The hollow base of a desktop robot arm needs a closure underneath that also carries the power board. Measured from the waist axis, with +y to the rear and heights from the sole on the bench, it closes a 98.5 mm bore round the axis and a 54 mm wide bay that runs to the rear face at y = 60, and it fixes to four M3 threads at (±35, ±44) in a face 5.6 mm up, without touching the bench. The board is 52 mm wide and reaches from y = 2 to y = 58, with its underside 7 mm up, soldered legs below it and M3 clearance holes at (±22, 7) and (±22, 26); leads are plugged into its rear edge by hand, the room is dry, and 100 are needed a year.

The cover carries only the board and the push of a plug, so a thin print in PLA is enough. It is 5 mm thick and lies from 0.6 to 5.6 mm above the sole, so the base stands on its own rim and not on the cover.

Inside a raised rim the floor is 2.4 mm thick. That leaves 4 mm under the board for the soldered legs. Four 8 mm bosses rise to the board's underside and take heat-set M3 inserts.

The board's rear edge overhangs its last screws by 32 mm, and that is where plugs are levered. A ledge across the tail supports the last 2 mm of the board there.

Four ears reach out to the base's threads. Their counterbores are 3 mm deep, which hides an M3 head and leaves 2 mm of plastic under it. The outer face prints on the bed, with supports only in the counterbores.

The part in build123d (millimetres):

```python
"""Base cover."""

import math
from collections import namedtuple
from build123d import *

UP = (Align.CENTER, Align.CENTER, Align.MIN)
DOWN = (Align.CENTER, Align.CENTER, Align.MAX)
FIT = 0.2  # play of the ledge in the bay, on each side
Thread = namedtuple("Thread", "d pitch clear head_d head_h key sink_d washer_d washer_t sleeve_d")
M3 = Thread(3, 0.5, 3.4, 5.5, 3, 2.5, 6, 7, 0.5, 5)
WASHER_PLAY = 0.5
INSERT_D = 4
BASE_W = 120
BAY_W = 54
COVER_D, COVER_T, COVER_FLOOR, COVER_RIM, COVER_EAR = 104, 5, 2.4, 4, 10
COVER_SUNK = 0.6  # the cover and its screws' heads lie inside the sole, so that the base stands on the sole alone
COVER_SCREWS = [(x, y) for x in (-35, 35) for y in (-44, 44)]
BOARD_Y = 30
BOARD_Z = 7
BOARD_BOSS_D = 8
BOARD_HOLES = [(x, y) for x in (-23, -4) for y in (-22, 22)]
FLIP = Rot(180, 0, 0)


def drill(places, d, depth):
    with Locations(*places):
        Cylinder(d / 2, depth, align=DOWN, mode=Mode.SUBTRACT)


def screw_holes(heads, thread, grip, sink, washers=False, sleeves=False):
    """Holes for screws or their sleeves below the faces that the heads bear on, counterbores above them."""
    drill(heads, thread.sleeve_d if sleeves else thread.clear, grip)
    drill([h * FLIP for h in heads], thread.washer_d + WASHER_PLAY if washers else thread.sink_d, sink)


def cover_outline(play):
    with BuildSketch() as outline:
        Circle(COVER_D / 2 + play)
        Rectangle(BAY_W + 2 * COVER_RIM + 2 * play, BASE_W / 2, align=(Align.CENTER, Align.MIN))
        for x, y in COVER_SCREWS:
            with Locations(Pos(x, y) * Rot(0, 0, math.degrees(math.atan2(y, x))) * Pos(-COVER_EAR / 2, 0)):
                SlotCenterToCenter(COVER_EAR, COVER_EAR + 2 * play)
    return outline.sketch


BOARD_SEAT = Pos(0, BOARD_Y, BOARD_Z) * Rot(0, 0, 90)
BOARD_INSERTS = [BOARD_SEAT * Pos(x, y) for x, y in BOARD_HOLES]
COVER_HEADS = [Pos(x, y, COVER_SUNK + M3.head_h) * FLIP for x, y in COVER_SCREWS]

boss_h = BOARD_Z - COVER_SUNK
with BuildPart() as cover:
    extrude(Pos(0, 0, COVER_SUNK) * cover_outline(0), COVER_T)
    with BuildSketch(Plane.XY.offset(COVER_SUNK + COVER_FLOOR)):
        Circle(COVER_D / 2 - COVER_RIM)
        Rectangle(BAY_W, BASE_W / 2 - COVER_RIM / 2, align=(Align.CENTER, Align.MIN))
    extrude(amount=COVER_T, mode=Mode.SUBTRACT)
    with Locations(*BOARD_INSERTS):
        Cylinder(BOARD_BOSS_D / 2, boss_h, align=DOWN)
    with Locations((0, BASE_W / 2 - COVER_RIM / 2, COVER_SUNK)):  # ledge under the connectors
        Box(BAY_W - 2 * FIT, COVER_RIM, boss_h, align=UP)
    drill(BOARD_INSERTS, INSERT_D, boss_h)
    screw_holes(COVER_HEADS, M3, COVER_T, M3.head_h)

result = cover.part
```
